Each end of a motor's stator core needs an insulator, over which a needle winds twelve coils. The same piece serves both ends: 60,000 a year. Heights are from the core's end face.

- Core: twelve teeth 11 mm wide, the first at 15°; shoes 18.8 wide with their backs 42 from the axis; bore 81.2; slot floor at radius 53.5; two 1.6 mm holes at radius 56, at ±75°
- Coils build up 4.7 mm at the shoe and 7.6 mm at the slot floor
- At one end a circuit board lies over the coils, on 24 pins of 1 mm with straight-knurled feet, two to a tooth, 55.5 out and 6 apart; its locating hole is 1.6 mm, at radius 56 and 7°. Wire ends are wrapped round the pins under the board
- Frame: a notch at 0°, 4.2 wide and 0.9 deep, out to radius 60.6, must fix the core's angle
- Casing around it: 117.5 bore, starting 1 mm from the core's end
- Winding at 130 °C, soldering, epoxy impregnation

PPS-GF40 stands the winding's heat and the soldering, and moulds into thin, stiff shapes. Everything is drawn along the shaft, the tall walls with 1° of draft.

An outer ring, 4.2 mm thick at its foot, backs the coils. Over each tooth lies a saddle 3.5 high, with edges rounded to 1 mm so that the wire isn't nicked. The coil then stands 3.5 + 4.7 = 8.2 high at the shoe, behind a cheek of 9, and 3.5 + 7.6 = 11.1 at the ring, which is 12 high. So the board rests on the ring, 0.9 clear of the copper.

At each tooth the ring is cut down to 9. That notch gives 3 mm under the board for wrapping the wire ends. The pin holes are 0.92 across, for a press fit: the knurl's crests cut 0.04 into the wall, and the plastic flows into the flutes. A plain pin would stretch the hole by 8.7% and crack it, as PPS-GF40 breaks at about 2%.

Two pegs enter the core and one enters the board. A tab 4 wide and 0.85 high stands in the frame's notch. The cheeks' bore is 81.6, just behind the core's.

The part in CadQuery (millimetres):

```python
"""Bobbin half. A ring that lies on the core's end at z = 0. Each tooth has a saddle, a cheek, and a notch with the holes for its two terminal pins."""

from math import cos, radians, sin, sqrt, tan
import cadquery as cq

CORE_DRAFT = 3
TAB_W = 4
TAB_R = 60.4
TAB_H = 0.85
TEETH = 12
TOOTH_W = 11
SHOE_W = 18.8
SHOE_BACK = 42
YOKE_R = 53.5  # the slots' round floor, so that the yoke is equally deep all round
HALF_SLOT = 180 / TEETH
BOBBIN_D, BOBBIN_H, BOBBIN_DRAFT, CHEEK_BORE, CHEEK_H, SADDLE_H, SADDLE_EDGE = 115.4, 12, 1, 81.6, 9, 3.5, 1
PEG_D = 1.5
PEG_H = 2.5
PEG_R = 56
CORE_PEG_ANGLE = 75
BOARD_PEG_ANGLE = 7
POLE_PIN_D, POLE_PIN_L, POLE_PIN_X, POLE_PIN_SPREAD, POLE_PIN_OUT, WRAP_NOTCH = 1, 11, 55.5, 6, 1, 10
KNURL_BITE = 0.08
BOARD_T = 1.6


def slope(angle):
    return tan(radians(angle))


def polar(r, angle):
    return r * cos(radians(angle)), r * sin(radians(angle))


def turned(x, y, angle):
    c, s = polar(1, angle)
    return x * c - y * s, x * s + y * c


TOOTH_ANGLES = [HALF_SLOT + k * 360 / TEETH for k in range(TEETH)]  # a slot, not a tooth, stands at 0°, where the tab is
CORE_PEGS, BOARD_PEG = [polar(PEG_R, side * CORE_PEG_ANGLE) for side in (-1, 1)], polar(PEG_R, BOARD_PEG_ANGLE)
POLE_PINS = [turned(POLE_PIN_X, side * POLE_PIN_SPREAD / 2, angle) for angle in TOOTH_ANGLES for side in (-1, 1)]
POLE_PIN_FOOT = BOBBIN_H + BOARD_T + POLE_PIN_OUT - POLE_PIN_L


def shoe(bore):
    edge = sqrt((bore / 2) ** 2 - (SHOE_W / 2) ** 2)
    return (
        cq.Workplane("XY")
        .moveTo(edge, -SHOE_W / 2)
        .lineTo(SHOE_BACK, -SHOE_W / 2)
        .lineTo(SHOE_BACK, SHOE_W / 2)
        .lineTo(edge, SHOE_W / 2)
        .threePointArc((bore / 2, 0), (edge, -SHOE_W / 2))
        .close()
        .extrude(CHEEK_H, taper=BOBBIN_DRAFT)
    )


def peg():
    return cq.Workplane("XY").circle(PEG_D / 2).extrude(PEG_H).faces(">Z").edges().chamfer(0.3)


lean = slope(BOBBIN_DRAFT)
saddle_top = TOOTH_W / 2 - SADDLE_H * lean
saddle = (
    cq.Workplane("YZ", origin=(SHOE_BACK - 0.5, 0, 0))
    .polyline([(-TOOTH_W / 2, 0), (TOOTH_W / 2, 0), (saddle_top, SADDLE_H), (-saddle_top, SADDLE_H)])
    .close()
    .extrude(YOKE_R - SHOE_BACK + 1)
    .edges("|X")
    .edges(">Z")
    .fillet(SADDLE_EDGE)
)
tooth = shoe(CHEEK_BORE).union(saddle)

bobbin = (
    cq.Workplane("XZ")
    .polyline([
        (YOKE_R, 0),
        (BOBBIN_D / 2, 0),
        (BOBBIN_D / 2 - BOBBIN_H * lean, BOBBIN_H),
        (YOKE_R + BOBBIN_H * lean, BOBBIN_H),
    ])
    .close()
    .revolve(360, (0, 0, 0), (0, 1, 0))
)
for angle in TOOTH_ANGLES:
    bobbin = bobbin.union(tooth.rotate((0, 0, 0), (0, 0, 1), angle))

notches = (
    cq.Workplane("XY", origin=(0, 0, CHEEK_H))
    .polarArray(PEG_R, HALF_SLOT, 360, TEETH)
    .rect(WRAP_NOTCH, WRAP_NOTCH)
    .extrude(BOBBIN_H - CHEEK_H, taper=-CORE_DRAFT)
)
pin_holes = (
    cq.Workplane("XY", origin=(0, 0, POLE_PIN_FOOT))
    .pushPoints(POLE_PINS)
    .circle((POLE_PIN_D - KNURL_BITE) / 2)
    .extrude(BOBBIN_H)
)
bobbin = bobbin.cut(notches).cut(pin_holes)

tab = cq.Workplane("XY", origin=(PEG_R + 1, 0, 0)).box(TAB_R - PEG_R - 1, TAB_W, TAB_H, centered=(False, True, False))
bobbin = bobbin.union(tab)
for x, y in CORE_PEGS:
    bobbin = bobbin.union(peg().rotate((0, 0, 0), (1, 0, 0), 180).translate((x, y, 0)))
bobbin = bobbin.union(peg().translate((*BOARD_PEG, BOBBIN_H)))

result = bobbin
```
